Compressed air at up to 0.6 MPa swings this rotor through 60° in a chamber 24 mm across and 12.7 mm high, and it turns a cam with up to 0.39 N m; heights are from the chamber's middle. It runs in two 5 x 8 x 2.5 bearings with their inner faces at ±9.25 mm, beside O-rings 6.5 x 1.2 in 8.6 mm bores, and a fixed packing rubs on an 8 mm hub. The cam, 2.3 mm thick, seats at -16.45 mm and is held by an M2.5 screw, rubber will be moulded round the vane's free edges and must not peel off, and 1,500 are made a year.

A separate vane would need a joint that carries the whole torque and leaks no air, so hub, vane and shaft are one piece. It is turned from cold-drawn 303 with a disc at its middle, and milling leaves the vane standing.

The vane is 2 mm thick and blends into the hub with a 3.2 mm radius. Where the blend ends, 5.85 mm from the axis, the air outside it gives 47 N x 3.1 mm = 144 N mm, or 22 MPa on the 10 x 2 mm section. The vane stops 1.2 mm short of the wall to leave room for rubber, which keys through a 2 mm hole.

The cam is driven by four ground flats, 3.6 and 3.8 mm across. The sizes differ, so the cam can't go on a quarter turn out. The flats end 0.1 mm short of the cam's underside, so the screw clamps the cam and not the shaft's end. Journals and O-ring seats are ground in one holding.

The model, in CadQuery:

```python
"""Vane shaft. Shaft, hub and vane in one piece."""

import math
import cadquery as cq

JAW_Z = 2                       # the fingers' jaw face
TOP_Z = JAW_Z + 41.5            # top mounting face
M2_5 = (2.5, 0.45, 2.05)
DRILL_POINT = 140
EDGE = 0.2                      # broken edges
LEAD = 0.3                      # lead-in chamfers
CHAMBER_D = 24
CHAMBER_H = 12.7
CHAMBER_Z = TOP_Z - 5 - CHAMBER_H / 2               # its middle
BEARING_ID = 5
BEARING_SPAN = 18.5             # between the bearings' inner faces
HUB_D, HUB_H, SEAT_D = 8, 11.7, 6.5                 # the O-rings lie on SEAT_D
JOURNAL_H, STEM_D = 2.4, 4.96
TANG_AF = (3.6, 3.8)
TANG_SHORT, TANG_LEAD_ANGLE = 0.1, 30               # they end just short of the cam's underside
SHAFT_THREAD, SHAFT_DRILL, SHAFT_SINK = 5.7, 6.7, 2.6
VANE_T, VANE_H, VANE_TIP, VANE_R, VANE_ROOT_R = 2, 10, 10.8, 0.8, 3.2   # in one piece with the shaft
KEY_HOLE_D = 2
KEY_HOLE_AT = 8.2
CAM_T = 2.3
CAM_Z = 13.4


def point_height(d, angle=DRILL_POINT):
    """How far a drill's tip runs ahead of its full diameter."""
    return d / 2 / math.tan(math.radians(angle / 2))


def turned(points):
    """Half a section through corners (r, z), revolved about the shaft's axis."""
    return cq.Workplane("XZ").polyline(points).close().revolve(360, (0, 0, 0), (0, 1, 0))


def tapped_hole(thread, depth, drill_depth, sink):
    """What a blind tapped hole takes away, from z = 0 up: countersink, full size, drilling, point."""
    d, _, drill_d = thread
    return turned([(0, 0), (sink / 2, 0), (d / 2, (sink - d) / 2), (d / 2, depth), (drill_d / 2, depth),
                   (drill_d / 2, drill_depth), (0, drill_depth + point_height(drill_d))])


SHAFT_TOP = BEARING_SPAN / 2 + JOURNAL_H
CAM_SEAT = CAM_Z + CAM_T - CHAMBER_Z
TANG_H, TANG_LEAD = CAM_T - TANG_SHORT, LEAD * math.tan(math.radians(TANG_LEAD_ANGLE))
SHAFT_END = CAM_SEAT - TANG_H
TANG_FLATS = {angle: TANG_AF[k % 2] / 2 for k, angle in enumerate((0, 90, 180, 270))}       # direction: distance from the axis
SHAFT_SHOULDER = [(BEARING_ID / 2, BEARING_SPAN / 2), (SEAT_D / 2 - EDGE, BEARING_SPAN / 2), (SEAT_D / 2, BEARING_SPAN / 2 - LEAD),
                  (SEAT_D / 2, HUB_H / 2), (HUB_D / 2, HUB_H / 2)]
SHAFT_UPPER = [(BEARING_ID / 2 - LEAD, SHAFT_TOP), (BEARING_ID / 2, SHAFT_TOP - LEAD), *SHAFT_SHOULDER]
SHAFT_LOWER = [(STEM_D / 2 - EDGE, SHAFT_END), (STEM_D / 2, SHAFT_END + EDGE), (STEM_D / 2, -SHAFT_TOP - LEAD),
               (BEARING_ID / 2, -SHAFT_TOP), *[(r, -z) for r, z in SHAFT_SHOULDER]]

# the vane is what is left of a turned disc
disc = cq.Workplane("XY").cylinder(VANE_H, VANE_TIP).edges("%CIRCLE").fillet(VANE_R)
vane = (
    cq.Workplane("XY")
    .cylinder(2 * VANE_H, HUB_D / 2)
    .union(cq.Workplane("XY").box(CHAMBER_D / 2, VANE_T, 2 * VANE_H, centered=(False, True, True)))
    .edges("|Z").edges("<X").fillet(VANE_ROOT_R)
    .intersect(disc)
)
key_hole = cq.Workplane("XZ").center(KEY_HOLE_AT, 0).circle(KEY_HOLE_D / 2).extrude(VANE_T, both=True)
vane = vane.cut(key_hole)

shaft = vane.union(turned([(0, SHAFT_TOP), *SHAFT_UPPER, *SHAFT_LOWER[::-1], (0, SHAFT_END)]))

# four flats for the cam, with their lead-ins
for angle, at in TANG_FLATS.items():
    flat = [(at - TANG_LEAD, SHAFT_END), (HUB_D, SHAFT_END), (HUB_D, CAM_SEAT), (at, CAM_SEAT), (at, SHAFT_END + LEAD)]
    shaft = shaft.cut(
        cq.Workplane("XZ").polyline(flat).close().extrude(HUB_D / 2, both=True)
        .rotate((0, 0, 0), (0, 0, 1), angle)
    )

thread = tapped_hole(M2_5, SHAFT_THREAD, SHAFT_DRILL, SHAFT_SINK)
shaft = shaft.cut(thread.translate((0, 0, SHAFT_END)))

result = shaft
```
